This plate locks twelve nozzles in a magazine and frees them by sliding 6 mm toward −x. Datum: magazine centre, on the plate's sliding face; positions are for the locked state. Nozzles stand at x −29.5, −10.5, 8.5, 27.5 and y −19, 0, 19. Each has a 10 mm flange, its top 0.2 below the face, and a 7 mm collar rising through the plate. Flanges can shift 0.1 mm and may sit slightly high. Ribs of the magazine, 3 long in x and 6.8 wide, rise 2 mm above the face; each is centred 7.5 mm toward −x from a nozzle, and only the nozzle at (8.5, 0) has none.

Four guide keys sit at (−18, ±9.5) and (20, ±9.5): a 5 mm square stem under an oval head 13.58×5.88×1.5, which must not stand proud. A 3 mm drive pin with a 0.3 chamfer enters 2.1 mm from below at (4, −9.5); while the magazine is being seated, the plate can stand 0.3 off.

Neighbouring plates follow at 83 mm and move together. Pull on a nozzle is 10 N; a jam puts 107 N on the pin. Static must drain. We build 2,400 a year.

The flange has to be covered when locked and fully clear after 6 mm. Three windows, 78.5 x 11, run the length of the plate, and pairs of tabs narrow them to 8 mm at each nozzle. That covers the flange by 1 mm a side and leaves the collar 0.5. The tabs are 6.5 long at the root and 3.5 at the tip, so they leave the flange after 4.25 mm. A countersink under their leading edges lets them ride onto a high flange.

I use 3 mm aluminium 6061, which conducts and carries the jam load through end bars only 1.75 wide. Punching bars narrower than the sheet is thick would distort them, so the blank is laser-cut, then milled from both sides: tabs to 1.2 and key recesses 1.5 deep from above, the countersinks from below.

The recesses are 13.5 x 5.8, a press fit for the keys. The drive hole is 3.2 and opens to 4.1 below, to find the pin.

The part in build123d (millimetres):

```python
"""Locking plate."""

from build123d import *

UP = (Align.CENTER, Align.CENTER, Align.MIN)
TO_FLOOR = Rot(180, 0, 0)
WIDTH = 57.5
COLLAR = 7
FLANGE = 10
MAG_L = 82
COLUMNS, ROWS, PITCH, GRID_X = 4, 3, 19, -1
ROW_Y = [(j - (ROWS - 1) / 2) * PITCH for j in range(ROWS)]
POCKETS = [(GRID_X + (i - (COLUMNS - 1) / 2) * PITCH, y) for y in ROW_Y for i in range(COLUMNS)]
STROKE = 6
PLATE_T, WINDOW_L, ROW_W, WINDOW_R = 3, 78.5, FLANGE + 1, 3
NECK, TAB_L, TAB_T, TAB_X = COLLAR + 1, 6.5, 1.2, -0.5  # the tabs leave a flange after 4.3 mm of the stroke
TAB_LEAD, TAB_LEAD_X = ROW_W - 0.1, 4  # a countersink under each pair of tabs lets them ride onto a raised flange
KEY_L, KEY_W, KEY_T, KEY_X = 13.5, 5.8, 1.5, 1
KEYS = [(KEY_X + i * PITCH, j * PITCH / 2) for i in (-1, 1) for j in (-1, 1)]
STEM_R = 0.6
STEM_HOLE = 5.2
DRIVE_HOLE, DRIVE_AT = 3.2, (KEY_X + STROKE / 2, -PITCH / 2)
DRIVE_MOUTH = 4.1
DRIVE_LEAD = 60
EDGE = 0.3

with BuildPart() as plate:
    with BuildSketch():
        Rectangle(MAG_L, WIDTH)
        with GridLocations(0, PITCH, 1, ROWS):
            RectangleRounded(WINDOW_L, ROW_W, WINDOW_R, mode=Mode.SUBTRACT)
        with Locations(KEYS):
            RectangleRounded(STEM_HOLE, STEM_HOLE, STEM_R, mode=Mode.SUBTRACT)
    extrude(amount=PLATE_T)
    with BuildSketch(), Locations([(x + TAB_X, y) for x, y in POCKETS]), PolarLocations((ROW_W + NECK) / 4, 2, start_angle=90):
        Trapezoid(TAB_L, (ROW_W - NECK) / 2, 45, rotation=90)
    extrude(amount=TAB_T)
    with Locations([(x + TAB_LEAD_X, y) for x, y in POCKETS]):
        Cone(TAB_LEAD / 2, 0, TAB_LEAD / 2, align=UP, mode=Mode.SUBTRACT)
    with BuildSketch(Plane.XY.offset(PLATE_T)), Locations(KEYS):
        SlotOverall(KEY_L, KEY_W)
    extrude(amount=-KEY_T, mode=Mode.SUBTRACT)
    with Locations((*DRIVE_AT, PLATE_T)):
        CounterSinkHole(DRIVE_HOLE / 2, DRIVE_HOLE / 2 + EDGE, counter_sink_angle=90)
    with Locations(Pos(DRIVE_AT) * TO_FLOOR):
        CounterSinkHole(DRIVE_HOLE / 2, DRIVE_MOUTH / 2, counter_sink_angle=DRIVE_LEAD)

result = plate.part
```
